- Carries a drone's back-up battery behind and below its body, and a small ground radar.
- Datum: body's underside, at its centre line and rear edge; y rearward, z up.
- Fixing points: two M4 threads at x = ±64, y = -10, reached with a key from below.
- Battery: hard case, 165 x 50 x 86 mm high, 1.55 kg. Two 20 mm straps at x = ±58 hold it. Its leads leave one end; the lower edge of the lower one is 34 mm above the battery's base.
- Battery is changed from behind, without tools.
- Radar: 88 x 46 x 9 mm, 60 g, M3 screws at x = ±38. It needs a clear view straight down.
- Ahead of y = -30 the space belongs to the spray tank.
- 3 g landings; rain and spray.
- 150 a year.

The tray hangs from one row of screws and must stay open at the back, so it is a channel: a top flange, a wall and a floor, bent from 1.9 mm 5052-H32 and 162 mm wide.

The floor lies 112 mm down and leaves room above the 86 mm battery. A 24 mm high lip at each end stops it sliding sideways, with 0.4 mm of play on each side; the lips end about 6 mm below the lower lead. Slots in the wall pass the straps. Behind the battery the floor narrows to an 88 mm tongue, with the radar screwed beneath it. Two 10 mm holes in the floor let a key reach the fixing screws.

The wall is weakest at the strap slots, where 118 mm is left. The battery's 46 N at 3 g acts 26 mm behind it; with the radar that makes 1.35 N m, or 19 MPa. The lips are bent first.

The model, in CadQuery:

```python
"""Battery tray. A lip at each end stops the pack; a tongue of the floor carries the terrain radar.

z = 0 is the body's underside; y = 0 is the body's middle, 223 mm ahead of its rear edge.
"""

import cadquery as cq

PANEL_T = 1.21
BRACKET_T = 1.9
CLEAR = {3: 3.4, 4: 4.5, 5: 5.5, 6: 6.6}
BODY_Y = 223
PANEL_INSET = 4.5
PILLAR_W = 10
END_PILLAR_X = 64
PILLAR_INSET = PANEL_INSET + (PANEL_T + PILLAR_W) / 2
TRAY_W, TRAY_Y, TRAY_H, TRAY_FLANGE, TRAY_STRAP_X, TRAY_LIP_L, TRAY_LIP_Z = 162, 197, 112, 26, (-58, 58), 40, (-106, -82)  # the lips end below the pack's leads
TRAY_SCREWS = [(s * END_PILLAR_X, BODY_Y - PILLAR_INSET) for s in (-1, 1)]
TERRAIN_RADAR, TERRAIN_Y, TERRAIN_SCREW_X = (88, 46, 9), 285, 38  # behind the battery, with a clear view down
BATTERY = (165, 50, 86)
BAND_W = 20
TRAY_FLOOR = BRACKET_T + BATTERY[1]

BATTERY_Y, BATTERY_Z = TRAY_Y + BRACKET_T, BRACKET_T - TRAY_H
TERRAIN_SCREWS = [(s * TERRAIN_SCREW_X, TERRAIN_Y) for s in (-1, 1)]

# Flange, back and floor: bent sheet, the inside radius is one thickness
floor_end = TERRAIN_Y + TERRAIN_RADAR[1] / 2
tray = (
    cq.Workplane("YZ")
    .polyline([
        (TRAY_Y + TRAY_FLANGE, 0),
        (TRAY_Y, 0),
        (TRAY_Y, -TRAY_H),
        (floor_end, -TRAY_H),
        (floor_end, BATTERY_Z),
        (BATTERY_Y, BATTERY_Z),
        (BATTERY_Y, -BRACKET_T),
        (TRAY_Y + TRAY_FLANGE, -BRACKET_T),
    ])
    .close()
    .extrude(TRAY_W / 2, both=True)
    .edges("|X and >>Y[1]").fillet(BRACKET_T)
    .edges("|X and <Y").fillet(2 * BRACKET_T)
)

# End lips, bent from the back
lip_in = TRAY_W / 2 + BRACKET_T
lip_out = lip_in + BRACKET_T
lip_end = TRAY_Y + TRAY_LIP_L
lips = (
    cq.Workplane("XY", origin=(0, 0, TRAY_LIP_Z[0]))
    .polyline([
        (-lip_out, lip_end),
        (-lip_out, TRAY_Y),
        (lip_out, TRAY_Y),
        (lip_out, lip_end),
        (lip_in, lip_end),
        (lip_in, BATTERY_Y),
        (-lip_in, BATTERY_Y),
        (-lip_in, lip_end),
    ])
    .close()
    .extrude(TRAY_LIP_Z[1] - TRAY_LIP_Z[0])
    .edges("|Z and >>Y[1]").fillet(BRACKET_T)
    .edges("|Z and <Y").fillet(2 * BRACKET_T)
)
tray = tray.union(lips)

# Floor cut back on both sides of the radar's tongue
floor = cq.Workplane("XY", origin=(0, 0, -TRAY_H))
side_x = (TERRAIN_RADAR[0] + TRAY_W) / 2
tray = tray.cut(
    floor.pushPoints([(s * side_x, TRAY_Y + TRAY_FLOOR + TERRAIN_Y / 2) for s in (1, -1)])
    .rect(TRAY_W, TERRAIN_Y)
    .extrude(BRACKET_T)
)

tray = tray.cut(floor.pushPoints(TERRAIN_SCREWS).circle(CLEAR[3] / 2).extrude(BRACKET_T))
tray = tray.cut(cq.Workplane("XY").pushPoints(TRAY_SCREWS).circle(CLEAR[4] / 2).extrude(-BRACKET_T))
tray = tray.cut(floor.pushPoints(TRAY_SCREWS).circle(10 / 2).extrude(BRACKET_T))  # for the key

# Strap slots through the back
slot_z0, slot_z1 = BATTERY_Z + BATTERY[2] - 0.5, BATTERY_Z + BATTERY[2] + 3
tray = tray.cut(
    cq.Workplane("XZ", origin=(0, TRAY_Y, 0))
    .pushPoints([(x, (slot_z0 + slot_z1) / 2) for x in TRAY_STRAP_X])
    .rect(BAND_W + 2, slot_z1 - slot_z0)
    .extrude(-BRACKET_T)
)

result = tray
```
